When a cat turns this 78 g toy onto its back, the tail has to hold the rump up so that the wheels can right it. In normal play it carries a clip-on feather of 3 g.

It plugs into the back from above. Datum: the floor under the axle; x rearward, z up, in mm. The socket is centred at x 6.3 and is 5.4 long by 4 wide, square in front and fully round behind, widening upward by 0.6° a side. It runs from the skin at z 37 down to an open lower end at z 30, with free space to z 27 below.

Stay below z 80 and ahead of x 45. Cats will bat it and bite it, so no hard points. It is pushed in once at assembly, without tools, and should stay. 200,000 a year.

The tail has to be a spring: soft rubber would fold under the toy, and a hard plastic would snap or hurt. TPU of 60 Shore D, at about 200 MPa, lies between. The upturned toy rests on the ring's top, 40 mm along the tail from the skin. Taking all of that as a rod of 1.8 mm radius, the toy's whole 0.77 N there bends it by about 10 mm. The ring's top stands 27 mm above the highest point of the back, so the rump still stays up; the bend is less in truth, as the front of the back bears part of the weight.

The stem tapers as it rises in an S and ends in a ring of 3.1 mm cord, 12.3 mm inside, which takes the lure's clip. The ring leans back, and its top is at z 68.5.

The plug copies the socket's key shape, so it fits one way only. A 1.2 mm slit makes two prongs. They close on the way in, then spread, and square barbs of 0.5 mm lock under the socket's lower end. It is injection moulded with the ring flat in the mould.

The part in CadQuery (millimetres):

```python
"""Tail. Stiff enough to prop up the rump of an upturned car. Its plug is slit into two prongs, whose square barbs lock under the socket."""

import math
import cadquery as cq

EGG_X, AXLE_Z = -14, 17.5
NOSE, RUMP, CROWN, KEEL, FLANK = 39.4, 34.5, 24, 15.5, 20  # from the egg's centre
FULLNESS = {"brow": 1.85, "back": 2.05, "chin": 2.5, "seat": 2.6, "across": 2.65}  # 2 is an ellipse
DRAFT = 0.6
TAIL_ROWS = [(4.2, 34.0, 50, 5.4), (7.6, 36.8, 54, 3.9), (11, 38.9, 61, 2.6), (15, 40.9, 60, 2.0), (18.2, 43.6, 38, 1.85), (20.1, 47.5, 22, 1.7), (22, 51.6, 30, 1.55), (24.6, 55.5, 38, 1.2)]  # x, z, lean, radius
RING_AT, RING_LEAN, RING_R, RING_CORD = (30, 61.3), 43, 7.7, 3.1
PLUG_X, PLUG_L, PLUG_W, PLUG_SEAT, PLUG_BARB = 6.3, 5.4, 4, 30, 0.5
PLUG_TIP, PLUG_SLIT, PLUG_SLIT_TOP = 27.5, 1.2, 33


def quarter(behind, above):
    """Half length, half height and fullness of one quarter of the side outline."""
    name = ("back" if behind else "brow") if above else ("seat" if behind else "chin")
    return RUMP if behind else NOSE, CROWN if above else KEEL, FULLNESS[name]


def oval(angle, fullness):
    c, s = math.cos(math.radians(angle)), math.sin(math.radians(angle))
    r = (abs(c) ** fullness + abs(s) ** fullness) ** (-1 / fullness)
    return r * c, r * s


def roof_z(x, y):
    """The height of the egg's back at x and y."""
    a, b, n = quarter(x > EGG_X, True)
    m = FULLNESS["across"]
    return AXLE_Z + b * ((1 - abs(y / FLANK) ** m) ** (n / m) - abs((x - EGG_X) / a) ** n) ** (1 / n)


def egg():
    """The skin: the side outline, lofted from flank to flank."""
    side = []
    for angle in range(-90, 270, 10):
        a, b, n = quarter(angle < 90, 0 < angle < 180)
        c, s = oval(angle, n)
        side.append((a * c, b * s))
    sections = []
    for angle in range(-80, 81, 10):
        size, y = oval(angle, FULLNESS["across"])
        points = [cq.Vector(EGG_X + x * size, y * FLANK, AXLE_Z + z * size) for x, z in side]
        sections.append(cq.Wire.assembleEdges([cq.Edge.makeSpline(points, periodic=True)]))
    return cq.Solid.makeLoft(sections)


def tail_slot(grow, z0, z1, draft=DRAFT):
    """The tail's socket, of its size at z0 and widening toward z1. It is square in front and round behind, so the tail fits one way only."""
    key = (
        cq.Sketch()
        .rect(PLUG_L + 2 * grow, PLUG_W + 2 * grow)
        .vertices(">X")
        .fillet(PLUG_W / 2 + grow - 0.1)
        .reset()
        .vertices("<X")
        .fillet(0.3 + grow)
        .reset()
    )
    return cq.Workplane("XY", origin=(PLUG_X, 0, z0)).placeSketch(key).extrude(z1 - z0, taper=-draft)


def plug_slit():
    return cq.Workplane("XY", origin=(PLUG_X, 0, PLUG_TIP - 5)).box(
        2 * PLUG_L, PLUG_SLIT, PLUG_SLIT_TOP - PLUG_TIP + 5, centered=(True, True, False)
    )


rows = []
for x, z, lean, r in TAIL_ROWS:
    normal = (math.sin(math.radians(lean)), 0, math.cos(math.radians(lean)))
    rows.append(cq.Workplane(cq.Plane((x, 0, z), (0, 1, 0), normal)).circle(r).val())

ring = cq.Plane((RING_AT[0], 0, RING_AT[1]), (0, 1, 0), (math.cos(math.radians(RING_LEAN)), 0, -math.sin(math.radians(RING_LEAN))))

plug = tail_slot(-0.03, PLUG_TIP, roof_z(PLUG_X, 0) + 1.2).edges("<Z").chamfer(0.2)

flank, ledge = PLUG_W / 2, PLUG_SEAT - 0.05
barb = [(flank - 0.1, PLUG_TIP + 0.3), (flank + PLUG_BARB, ledge - 0.6), (flank + PLUG_BARB, ledge)]
barbs = (
    cq.Workplane("YZ", origin=(PLUG_X - PLUG_L / 2 + 0.4, 0, 0))
    .polyline(barb + [(-y, z) for y, z in reversed(barb)])
    .close()
    .extrude(PLUG_L - PLUG_W / 2 - 0.4)
)

result = (
    cq.Workplane(obj=cq.Solid.makeLoft(rows))
    .cut(egg())
    .union(cq.Solid.makeTorus(RING_R, RING_CORD / 2).moved(ring.location))
    .union(plug)
    .union(barbs)
    .cut(plug_slit())
)
```
